The back of an ROV thruster has an open cable joint. It needs a cover that keeps fingers and weed off but lets water in, since the motor runs flooded and trapped air would upset the trim.

Datum: the centre of the thruster's end face, z outward. On four of the vehicle's six thrusters z lies level and y vertical; on the other two z points up. The face is 37 mm in diameter. A 6 mm cable comes out at x −11, parallel to z, and then arches away freely. A second hole at x 11 lets water through to the motor. The shaft stops below the face. There are pilot holes at y ±14.5 for button-head thread-forming screws, 3 × 10 mm with 5.7 mm heads; they should bite about 7 mm. The cable is anchored in the motor, so the cover takes only handling knocks. Fresh and sea water, sunlight. 180 a year.

The cover carries almost no load, so a thin printed shell will do. PA12 from nylon powder needs no tool and forms the dome, the cable's lip and the screw wells together.

The rim is 37.5 mm in diameter, just over the thruster's face, and 5.5 mm high. A 28 mm dome rises from it to 17 mm, with 2 mm of wall at the top. The screw heads sit in 6.4 mm wells on a 3 mm floor, which leaves 7 mm of a 10 mm screw to bite.

The cable passes a 6.5 mm hole at x −11. On its outer side the dome has already dropped to the rim, so a half-round lip rises to 9.5 mm and supports the cable where it starts to bend.

Five 1.8 mm holes in the top, one central and four round it, let water in, and let all the air out where z points up. They are too small for a finger.

Where z lies level, these five alone would leave the air above the highest hole, about 0.9 ml in each of four covers. Two more 1.8 mm holes, parallel to z at x 0, y ±9, let it out from the top of the hollow: the upper one reaches 9.9 mm above the axis, and the hollow 10 mm. A plain underside would also cover the thruster's water hole at x 11, all but a crescent 1.3 mm wide, or 4 of its 33 mm². A recess 6.5 mm in diameter and 3 mm deep over that hole opens it to the hollow through nearly 20 mm², and leaves 2.5 mm of rim above it.

CAD program (CadQuery, mm):

```python
"""Motor cap."""

import math
import cadquery as cq

M3_CLEAR = 3.4
POD_D = 37
CAP_RIM, CAP_DOME_D, CAP_H, CAP_WALL, CAP_SCREW_R, CAP_SEAT, CAP_BLEND = 5.5, 28, 17, 2, 14.5, 3, 1.8
CABLE_R, CABLE_HOLE, CABLE_LIP_R, CABLE_LIP_H = 11, 6.5, 6, 9.5
VENT_R, RECESS_DEPTH = 9, 3
RIM_FILLET = 2.5


def polar(r, angle):
    return r * math.cos(math.radians(angle)), r * math.sin(math.radians(angle))


def holes(points, d, z=0, height=2 * CAP_H):
    return cq.Workplane("XY", origin=(0, 0, z)).pushPoints(points).circle(d / 2).extrude(height)


CAP_SCREWS = [(0, -CAP_SCREW_R), (0, CAP_SCREW_R)]

r, dome = POD_D / 2 + 0.25, CAP_DOME_D / 2
base = CAP_RIM - 1  # height of the ellipses' centre
dome_h = CAP_H - base

# the blend's arc touches the rim's top and the dome's ellipse at parameter t
t = 0
for _ in range(30):
    normal_z = dome * math.sin(t) / math.hypot(dome_h * math.cos(t), dome * math.sin(t))
    t = math.asin((CAP_RIM + CAP_BLEND - base - CAP_BLEND * normal_z) / dome_h)
touch = (dome * math.cos(t), base + dome_h * math.sin(t))
foot = touch[0] + CAP_BLEND * math.sqrt(1 - normal_z**2)

cap = (
    cq.Workplane("XZ")
    .lineTo(r, 0)
    .lineTo(r, CAP_RIM - RIM_FILLET)
    .tangentArcPoint((r - RIM_FILLET, CAP_RIM), relative=False)
    .lineTo(foot, CAP_RIM)
    .tangentArcPoint(touch, relative=False)
    .ellipseArc(dome, dome_h, math.degrees(t), 90)
    .close()
    .revolve(360, (0, 0), (0, 1))
)

hollow_r, hollow_h = dome - CAP_WALL - 2, dome_h - CAP_WALL
start = math.asin(-base / hollow_h)
hollow = (
    cq.Workplane("XZ")
    .lineTo(hollow_r * math.cos(start), 0)
    .ellipseArc(hollow_r, hollow_h, math.degrees(start), 90)
    .close()
    .revolve(360, (0, 0), (0, 1))
)

# a lip rises round the outer side of the cable
lip_r, lip_h = CABLE_LIP_R + 1, CABLE_LIP_H - CAP_SEAT
lip = (
    cq.Workplane("XY", origin=(0, 0, CAP_SEAT))
    .moveTo(-CABLE_R, -lip_r)
    .lineTo(-CABLE_R, lip_r)
    .threePointArc((-CABLE_R - lip_r, 0), (-CABLE_R, -lip_r))
    .close()
    .extrude(lip_h, taper=math.degrees(math.atan(1 / lip_h)))
)

cap = (
    cap.cut(hollow)
    .union(lip)
    .cut(holes(CAP_SCREWS, 6.4, z=CAP_SEAT))
    .cut(holes(CAP_SCREWS, M3_CLEAR))
    .cut(holes([(-CABLE_R, 0)], CABLE_HOLE))
    .cut(holes([(0, 0)] + [polar(4, a) for a in range(45, 360, 90)], 1.8))  # water inlets
    # air vents for a level thruster, from the hollow's widest place outward
    .cut(holes([(0, -VENT_R), (0, VENT_R)], 1.8, z=CAP_RIM - 1))
    # a recess opens the thruster's water hole to the hollow
    .cut(holes([(CABLE_R, 0)], CABLE_HOLE, height=RECESS_DEPTH))
)

result = cap
```
